A ring-shaped piston clamps a tailstock's brake disc. Everything is measured rearward from the cylinder floor, where the piston rests.

- Cylinder: 150 mm inside, 210 mm outside; the outer bore is parallel from 1 to 11 mm, with a 1 mm chamfer left in the corner at the floor.
- Oil: 29 to 34 bar on the front face.
- Disc: front face at 26 mm, to be pressed between 190 and 202 mm diameter. The piston starts 0.2 mm clear and moves 0.4 mm in all.
- Return: twelve 12 mm coil springs on a 175 mm circle, 15 mm long when fitted, against a fixed plate of 188 mm diameter at 19 mm.
- Torque: 345 N m, half of the brake's 690 N m, passed to the cylinder floor by four 10 × 20 mm pins on the same circle, midway between springs. Half of each pin sits in the piston.
- The brake clamps only at rest.
- 300 pistons a year.

Oil tightness comes first. Both sealing diameters are turned from C45 tube in one chucking, at 150.1 and 209.9 mm, to run with 0.05 mm clearance a side. Each has a groove for a 3.5 mm O-ring, squeezed to 2.9 mm.

The body is 18 mm thick, which leaves 0.6 mm to the spring plate at full stroke. A narrow rim continues to 25.8 mm, passes 1 mm outside that plate and presses the disc. It is ground flat. At 34 bar it sees at most 57.7 kN / 3,694 mm² = 15.6 MPa, so it can stay soft for clamping at rest.

Spring pockets 14 mm deep leave 4 mm of steel over the oil. The pin holes are blind too, so neither set needs a seal. Each pin carries 345 N m / 87.5 mm / 4 = 0.99 kN.

The model, in OpenSCAD:

```openscad
// Piston. Oil on its front face drives its rim against the brake disc; pins that slide in the oil take the torque.

$fn = 96;
RING_FN = 360;
eps = 0.01;

BREAK = 0.5;
DRILL_POINT = 140;
REAM_STOCK = 0.2;
REAM_RUNOUT = 1.5;
PLATE_T = 29;
PLATE_RECESS = 3;
BEARING_T = 23;
NUT_T = 22;
MIDDLE_SEAL = [85, 110, 10];
SEAL_SPARE = 0.5;
SHOULDER_W = 10;
PISTON_GAP = 0.2;
FRICTION_ID = 190;
FRICTION_OD = 202;
CYLINDER_ID = 150;
CYLINDER_OD = 210;
CYLINDER_DEPTH = 19;
PISTON_T = 18;
PISTON_PLAY = 0.1;
PISTON_CHAMFER = 1.5;
GLAND_DEPTH = 2.9;
GLAND_W = 4.8;
GLAND_Z = 3.5;
SPRINGS = 12;  // together 2 kN at rest, 2.2 kN clamped
SPRING_PCD = 175;
SPRING_HOLE_D = 12.5;
SPRING_FITTED = 15;
PINS = 4;
PIN_D = 10;
PIN_HOLE_DEPTH = 10.5;
PIN_START = 45;
PIN_SEAT_D = PIN_D - 0.02;
CARRIER_T = 5;
CARRIER_LIP = 2.5;
WASHER_T = 2;
NOSE_Y = PLATE_T - PLATE_RECESS;
FLANGE_T = 23;
ABUTMENT_L = 1;
FRONT_CONE_Y = NOSE_Y + FLANGE_T + ABUTMENT_L;
SHOULDER_Y = FRONT_CONE_Y + BEARING_T;
NUT_Y = SHOULDER_Y + SHOULDER_W + BEARING_T;
CARRIER_Y = NUT_Y + NUT_T + 1;
CARRIER_L = SEAL_SPARE + MIDDLE_SEAL[2] + CARRIER_LIP;
TAIL_Y = CARRIER_Y + CARRIER_L;
BOSS_Y = TAIL_Y - CARRIER_T;
PISTON_Y = BOSS_Y - CYLINDER_DEPTH;
DISC_Y = TAIL_Y + WASHER_T;
PISTON_ID = CYLINDER_ID + PISTON_PLAY;
PISTON_OD = CYLINDER_OD - PISTON_PLAY;
INNER_GLAND_D = CYLINDER_ID + 2 * GLAND_DEPTH;
OUTER_GLAND_D = CYLINDER_OD - 2 * GLAND_DEPTH;
PISTON_L = DISC_Y - PISTON_GAP - PISTON_Y;
SPRING_Z = CYLINDER_DEPTH - SPRING_FITTED;

function point_length(d) = d / 2 / tan(DRILL_POINT / 2);

// A blind hole from z = 0 downward, ending in the drill's point.
module drilled_hole(d, depth) {
    rotate_extrude()
        polygon([
            [0, eps],
            [0, -depth - point_length(d)],
            [d / 2, -depth],
            [d / 2, eps]
        ]);
}

module dowel_hole(d, depth) {
    drilled_hole(round(d) - REAM_STOCK, depth + REAM_RUNOUT);
    translate([0, 0, -depth])
        cylinder(d = d, h = depth + eps);
}

// Half section of the piston: x is the radius, y the height.
module half_section() {
    ri = PISTON_ID / 2;
    ro = PISTON_OD / 2;
    difference() {
        polygon([
            [ri + BREAK, 0],
            [ro - PISTON_CHAMFER, 0],
            [ro, PISTON_CHAMFER],
            [ro, PISTON_T - BREAK],
            [ro - BREAK, PISTON_T],
            [FRICTION_OD / 2, PISTON_T],
            [FRICTION_OD / 2, PISTON_L],
            [FRICTION_ID / 2, PISTON_L],
            [FRICTION_ID / 2, PISTON_T],
            [ri + BREAK, PISTON_T],
            [ri, PISTON_T - BREAK],
            [ri, BREAK]
        ]);
        for (r = [CYLINDER_ID / 2, OUTER_GLAND_D / 2])
            translate([r, GLAND_Z])
                square([GLAND_DEPTH, GLAND_W]);
    }
}

module piston() {
    difference() {
        rotate_extrude($fn = RING_FN)
            half_section();

        for (i = [0 : SPRINGS - 1])
            rotate(i * 360 / SPRINGS)
                translate([SPRING_PCD / 2, 0, SPRING_Z])
                    cylinder(d = SPRING_HOLE_D, h = PISTON_T - SPRING_Z + eps);

        for (i = [0 : PINS - 1])
            rotate([180, 0, 0])
                rotate(PIN_START + i * 360 / PINS)
                    translate([SPRING_PCD / 2, 0, 0])
                        dowel_hole(PIN_SEAT_D, PIN_HOLE_DEPTH);
    }
}

piston();
```
